This wheel turns the table of a hand-driven rotary stage: 40 worm turns to one of the table, against 5 Nm, at up to 3 rpm, in grease. Take its axis and the plane of the worm's axis (z = 0) as datum; mm.

The worm is hardened steel, single start, right hand, axial module 1.25, pressure angle 20°, outside 18.5, root 12.8. Its axis passes 33 from the wheel's. Backlash is to be 0.01.

The spindle is 21.995, with a key 6 wide standing 2.5 proud, z −2 to 12. The wheel must also press the table bearing's inner ring (bore 40, outside 49) upward at z 17. For that the spindle has a shoulder at z 17.5 with four M4 threads, 7 deep, on a 32 circle at 45° to the key.

Room: 58 across, nothing below z −5.5. We make 300 a year.

Forty teeth of module 1.25 give a 25 mm pitch radius, so 5 Nm means 200 N at the teeth. Aluminium bronze runs well against a hard steel worm.

The teeth are throated: their flanks are shaped as the worm's envelope and touch it along a line over the 9 mm face. The throat clears the worm's root by 0.35 mm. Body, hub and bore are turned in one chucking, the keyway is broached and the teeth are milled on five axes from the bore. This needs no hob made for this worm, but it is the costly step.

A 46 mm hub reaches up to z 17 and presses on the bearing ring, 0.5 mm before the spindle's shoulder. The screw heads are sunk 7.5 mm from below. An M4x20 then engages 5.5 mm and stops 1.5 mm short of the thread's end. The keyway is 2.8 mm deep, 0.3 mm clear of the key's top.

The part in FreeCAD (millimetres):

```python
"""Worm wheel. Throated: the teeth wrap the worm and touch it along a line. The origin is their middle; a tooth points along +x."""

from math import asin, cos, degrees, hypot, pi, radians, sin, sqrt, tan
import FreeCAD as App
import Part
from FreeCAD import Vector


def hole_circle(radius, count, start):
    angles = [radians(start + 360 * k / count) for k in range(count)]
    return [(radius * cos(a), radius * sin(a)) for a in angles]


EDGE = 0.5  # how much longer the tooth gaps are than the face
ROLLER_Z = 41
ROLLER_SHOULDER_D = 46
MODULE, TEETH, PRESSURE, BACKLASH = 1.25, 40, 20, 0.01  # axial module; backlash as set at assembly by shifting the worm
WORM_Y, WORM_Z = 33, 24
LEAD, PITCH_R = pi * MODULE, TEETH * MODULE / 2
WORM_R = WORM_Y - PITCH_R
WORM_D = 2 * (WORM_R + MODULE)
TIP_CLEARANCE = 0.35
WHEEL_D, FACE, SEAT_D, HUB = 54, 9, 22, ROLLER_Z - WORM_Z
M4_CLEAR = 4.5
M4_HEAD_D = 7.5
M4_SINK = 7.5
WHEEL_SCREWS = hole_circle(16, 4, 45)
KEY_W = 6
KEY_IN_HUB = 2.8
Z_AXIS = Vector(0, 0, 1)


def flank_point(r, z, side):
    """The point of a wheel's flank, at height z, that the worm's thread touches with its radius r."""
    slope, screw, reach = side * tan(radians(PRESSURE)), LEAD / (2 * pi), sqrt(r**2 - z**2)
    along = side * (LEAD / 2 + BACKLASH) / 2 - slope * (r - WORM_R) + screw * asin(z / r)
    touch = (reach - WORM_R) / (slope * reach / r + screw * z / r**2)
    turn = App.Rotation(Z_AXIS, degrees((along - touch) / PITCH_R))
    return turn.multVec(Vector(WORM_Y - reach, touch, z))


def spline(points):
    curve = Part.BSplineCurve()
    curve.interpolate(points)
    return curve.toShape()


sections = []
for z in [(FACE + EDGE) * k / 6 for k in range(-3, 4)]:
    rim, tip = hypot(WORM_Y - WHEEL_D / 2, z), WORM_D / 2
    root = WORM_Y - sqrt((tip + TIP_CLEARANCE)**2 - z**2)
    left, right = ([flank_point(rim + (tip - rim) * k / 5, z, side) for k in range(6)] for side in (1, -1))
    middle = left[-1] + right[-1]
    middle = Vector(middle.x, middle.y, 0).normalize() * root + Vector(0, 0, z)
    sections.append(Part.Wire([
        spline(left),
        Part.Arc(left[-1], middle, right[-1]).toShape(),
        spline(right[::-1]),
        Part.LineSegment(right[0], left[0]).toShape(),
    ]))
gap = Part.makeLoft(sections, True, False, False, 8)

wheel = Part.makeCylinder(WHEEL_D / 2, FACE, Vector(0, 0, -FACE / 2))
wheel = wheel.fuse(Part.makeCylinder(ROLLER_SHOULDER_D / 2, HUB)).removeSplitter()
wheel = wheel.cut(Part.makeTorus(WORM_Y, WORM_R - MODULE))
wheel.rotate(Vector(0, 0, 0), Z_AXIS, 180 / TEETH)  # the seams lie in a gap, not on a tooth
wheel = wheel.cut(Part.makeCylinder(SEAT_D / 2, FACE + 2 * HUB, Vector(0, 0, -FACE / 2 - HUB / 2)))
wheel = wheel.cut(Part.makeBox(SEAT_D / 2 + KEY_IN_HUB, KEY_W, 2 * HUB, Vector(0, -KEY_W / 2, -HUB)))
for x, y in WHEEL_SCREWS:
    start = Vector(x, y, -FACE / 2)
    wheel = wheel.cut(Part.makeCylinder(M4_HEAD_D / 2, M4_SINK, start))
    wheel = wheel.cut(Part.makeCylinder(M4_CLEAR / 2, FACE + HUB, start))
wheel = wheel.cut([gap.rotated(Vector(0, 0, 0), Z_AXIS, (180 + 360 * k) / TEETH) for k in range(TEETH)])

result = wheel
Part.show(result)
```
